The blower of a robot vacuum blows backward in the middle of the body, but its air must leave through slots in the left flank. This duct leads it there.

Datum: floor under the robot's centre; x right, y ahead, z up, in mm.
- Blower mouth: x −73 to −54, z 45.5 to 55.5, face y −7; foam frame 3 thick when free.
- Flank slots: six between z 32 and 64, from y −98 forward to −46 (lowest) up to −36 (highest); shell inside at radius 157.
- Wheel housing: everything left of x −94 and ahead of y −42.6, its upright corner there rounded to radius 2.4.
- Dust container and the wall beside it: behind y −66.2, as far left as x −99.7.
- Suction duct: underside z 58.2; behind y −42 it reaches lower, right of x −69.5.
- Posts for 2.2 screws: (−81, −1) and (−113, −75.5), tops z 53.8.
- A welded lid, 1.5 thick, closes it.
- 50,000 needed a year.

The neighbours leave one crooked path: back from the blower, left between wheel housing and container, then out to the flank. A moulded trough follows it exactly, which a hose couldn't do in this height.

The trough runs from z 44 to 55.3. With its lid it ends at 56.8, 1.4 mm under the suction duct. With 1.5 mm walls the way is 9.8 mm high and, halfway up its leaning walls, 16.7 mm wide at its narrowest: 163 mm², against 190 at the blower's mouth.

At the blower the duct starts 2 mm behind the face, so the 3 mm foam is squeezed by a third. At the flank the mouth widens to 32 mm and stops 3 to 4 mm short of the shell. There the air spreads over the slots; a little leaks into the body, which does no harm on the pressure side.

It is ABS, welded to its lid by ultrasound. A flat rim would spread the welder's energy over its whole 1.5 mm and weld poorly, so a ridge 0.3 mm high and 0.6 wide runs along its middle and melts into the seam. It stops at the two open ends. Melted, it leaves a film under 0.1 mm, which the gap above the lid can spare. The inside walls lean 3°, because the mould's halves shut on each other at both open ends. Two ears rest on the posts.

The model, in CadQuery:

```python
"""Exhaust duct."""

import math
import cadquery as cq

THIN = 1.6
DRAFT = 0.6  # degrees
SHUT_DRAFT = 3  # on the edges of windows, where a mould's halves shut on each other
THIN_COVE = THIN / 2
SMALL_CLEAR = 2.5
DUCT_WALL = 1.5
WELD_RIDGE = 0.3  # height and half width of the energy director
SNOUT_Y, EXHAUST_Z = -7, (44, 55.3)
EXHAUST_EDGE = [(-52, -9), (-52, -19), (-70.5, -39), (-70.5, -56), (-79, -65), (-103, -65), (-132, -80), (-148, -44), (-96.5, -44), (-93, -40.5), (-93, -29), (-75, -14), (-75, -9)]
EXHAUST_SCREWS = [(-81, -1), (-113, -75.5)]


def polar(radius, angle, centre=(0, 0)):
    return (centre[0] + radius * math.cos(math.radians(angle)), centre[1] + radius * math.sin(math.radians(angle)))


def heading(a, b):
    return math.degrees(math.atan2(b[1] - a[1], b[0] - a[0]))


def slot(a, b, width, z0, z1):
    middle = ((a[0] + b[0]) / 2, (a[1] + b[1]) / 2, z0)
    return (
        cq.Workplane("XY", origin=middle)
        .slot2D(math.dist(a, b) + width, width, heading(a, b))
        .extrude(z1 - z0, taper=DRAFT)
    )


def inset(points, by):
    """The corners of a clockwise outline, with its sides moved inwards."""
    moved = []
    for before, point, after in zip(points[-1:] + points[:-1], points, points[1:] + points[:1]):
        first = polar(1, heading(before, point) - 90)
        second = polar(1, heading(point, after) - 90)
        reach = by / (1 + first[0] * second[0] + first[1] * second[1])
        moved.append((point[0] + reach * (first[0] + second[0]), point[1] + reach * (first[1] + second[1])))
    return moved


def drafted(points, z0, z1, draft=DRAFT):
    """The outline, laid at z0 and drawn out to z1; it narrows on the way, or widens if the draft is negative."""
    end = inset(points, abs(z1 - z0) * math.tan(math.radians(draft)))
    return (
        cq.Workplane("XY", origin=(0, 0, z0))
        .polyline(points).close()
        .workplane(offset=z1 - z0)
        .polyline(end).close()
        .loft(ruled=True)
    )


def exhaust_room(by=0.0):
    """Open at the fan's mouth and at the vent."""
    wall = DUCT_WALL - by
    room = inset(EXHAUST_EDGE, wall)
    a, b = EXHAUST_EDGE[6:8]
    way = heading(a, b)
    start, end = 3 - by, math.dist(a, b) - 4 + by
    mouth = [polar(out, way + 90, polar(along, way, a)) for along, out in ((start, -wall), (start, 2), (end, 2), (end, -wall))]
    return [(room[0][0], SNOUT_Y)] + room[1:7] + mouth + room[7:12] + [(room[12][0], SNOUT_Y)]


def exhaust_way():
    floor = EXHAUST_Z[0] + DUCT_WALL
    return drafted(exhaust_room(), EXHAUST_Z[1], floor, SHUT_DRAFT).edges("<Z").fillet(THIN_COVE)


low, high = EXHAUST_Z
duct = (
    drafted(EXHAUST_EDGE, high, low)
    .union(slot(EXHAUST_SCREWS[0], (-76, -15.5), 5.5, high, high - DUCT_WALL))
    .union(slot(EXHAUST_SCREWS[1], (-111, -69), 5.5, high, high - DUCT_WALL))
    .cut(exhaust_way())
)

margin = DUCT_WALL / 2 - WELD_RIDGE  # on each side of the ridge
ridge = drafted(inset(EXHAUST_EDGE, margin), high, high + WELD_RIDGE, 40).cut(
    drafted(exhaust_room(margin), high, high + WELD_RIDGE, -40)
)
duct = duct.union(ridge)  # melts into the lid's seam

screws = (
    cq.Workplane("XY", origin=(0, 0, high))
    .pushPoints(EXHAUST_SCREWS)
    .circle(SMALL_CLEAR / 2)
    .extrude(-DUCT_WALL)
)
result = duct.cut(screws)
```
